A TV stand with a mid-century look stands on legs of this hand at two of its four corners, so 20,000 are needed a year; each bears 253 N and must survive a 200 N push at the foot in any direction. Its top meets the case's underside, with the foot 157 mm lower on an 18 mm felt pad. Measured from the end of a 22 x 38 mm apron that butts against its side, a cross rail meets its inner face, centred 44 mm outward. The apron has 8 mm dowels 11 mm from that inner face, the rail has them 16 mm to each side of its centre, all 10 and 28 mm below the case and 15 mm proud; the leg may be 30 mm thick before it passes the case front.

The look calls for a splayed, tapered leg, and a flat one can be routed in outline from 25 mm beech. It is 76 mm wide at the top, to take the rail's dowels, and 34 mm at the foot, which holds the pad. The outer edge leans 8 degrees and the inner 24 degrees; from 67 mm below the top, an arc runs into the apron's lower edge, so there is no sharp inside corner.

The grain runs upright, along the bending. A 200 N push fore and aft gives about 200 × 106 / (70 × 25² / 6) = 3 MPa near the arc, low for beech.

The dowel holes are 16 mm deep, so 9 mm of wood remains in front of those from the rail and the outer face stays clean. That face's edges are rounded 2 mm.

The model, in OpenSCAD:

```openscad
// Left leg. Outer face up; hand 1 leans to the right, -1 to the left.

$fn = 96;

HEIGHT = 508;
CASE_H = 350;
EDGE_R = 2;
APRON_H = 38;
APRON_T = 22;
LEG_T = 25;
LEG_TOP = 76;
LEG_FOOT = 34;
LEG_KNEE = 67;
LEG_OUTER_LEAN = 8;
LEG_INNER_LEAN = 24;
RAIL_OFFSET = 44;  // from the apron's end to the middle of the cross rail
PAD_T = 1;
DOWEL_L = 30;
HOLE_SPARE = 1;  // depth under a dowel, insert or screw
SYSTEM_PITCH = 32;
DOWEL_D = 8;
DOWEL_DROPS = [10, 28];  // measured down from the top
BASE_Z = HEIGHT - CASE_H;
LEG_H = BASE_Z - PAD_T;
LEG_TOE = LEG_TOP + LEG_H * tan(LEG_OUTER_LEAN);

hand = -1;
eps = 0.1;

function pair(pitch, middle = 0) = [middle - pitch / 2, middle + pitch / 2];

// Waste outside a rounded edge: x runs into the leg, y up to its outer face.
module edge_waste() {
    polygon(concat(
        [[-eps, -EDGE_R], [-eps, eps], [EDGE_R, eps]],
        [for (a = [90 : 360 / $fn : 180]) EDGE_R * [1 + cos(a), sin(a) - 1]]
    ));
}

// Rounds the straight edge from a to b, with the leg on its right.
module round_edge(a, b, past = EDGE_R) {
    run = b - a;
    translate([b.x, b.y, 0])
        rotate([90, 0, atan2(run.y, run.x) - 90])
            translate([0, 0, -past])
                linear_extrude(norm(run) + EDGE_R + past)
                    edge_waste();
}

// Hollow under the apron, with its rounded edge.
module knee_arc(r) {
    rotate_extrude($fn = 360) {
        translate([0, -LEG_T - eps])
            square([r, LEG_T + 2 * eps]);
        translate([r, 0])
            edge_waste();
    }
}

// From the apron's lower edge, over the top and round the foot to the knee, where an arc closes it.
module leg_body() {
    heel = LEG_TOE - LEG_FOOT;
    knee = heel - (LEG_H - LEG_KNEE) * tan(LEG_INNER_LEAN);
    outline = [
        [0, -APRON_H],
        [0, 0],
        [LEG_TOP, 0],
        [LEG_TOE, -LEG_H],
        [heel, -LEG_H],
        [knee, -LEG_KNEE]
    ];
    last = len(outline) - 1;

    // the arc is tangent to the leg's inner edge at the knee
    chord = outline[0] - outline[last];
    to_centre = -[cos(LEG_INNER_LEAN), sin(LEG_INNER_LEAN)];
    arc_r = chord * chord / (2 * chord * to_centre);
    centre = outline[last] + arc_r * to_centre;

    difference() {
        translate([0, 0, -LEG_T])
            linear_extrude(LEG_T)
                polygon(outline);
        translate([centre.x, centre.y, 0])
            knee_arc(arc_r);
        for (i = [1 : last])
            round_edge(outline[i - 1], outline[i], past = i == last ? 0 : EDGE_R);
    }
}

// Holes toward the apron, then holes toward the cross rail.
module leg_holes() {
    depth = DOWEL_L / 2 + HOLE_SPARE;
    for (drop = DOWEL_DROPS)
        translate([-eps, -drop, APRON_T / 2 - LEG_T])
            rotate([0, 90, 0])
                cylinder(d = DOWEL_D, h = depth + eps);
    for (x = pair(SYSTEM_PITCH, RAIL_OFFSET), drop = DOWEL_DROPS)
        translate([x, -drop, -LEG_T - eps])
            cylinder(d = DOWEL_D, h = depth + eps);
}

module leg(hand) {
    mirror([hand < 0 ? 1 : 0, 0, 0])
        difference() {
            leg_body();
            leg_holes();
        }
}

leg(hand);
```
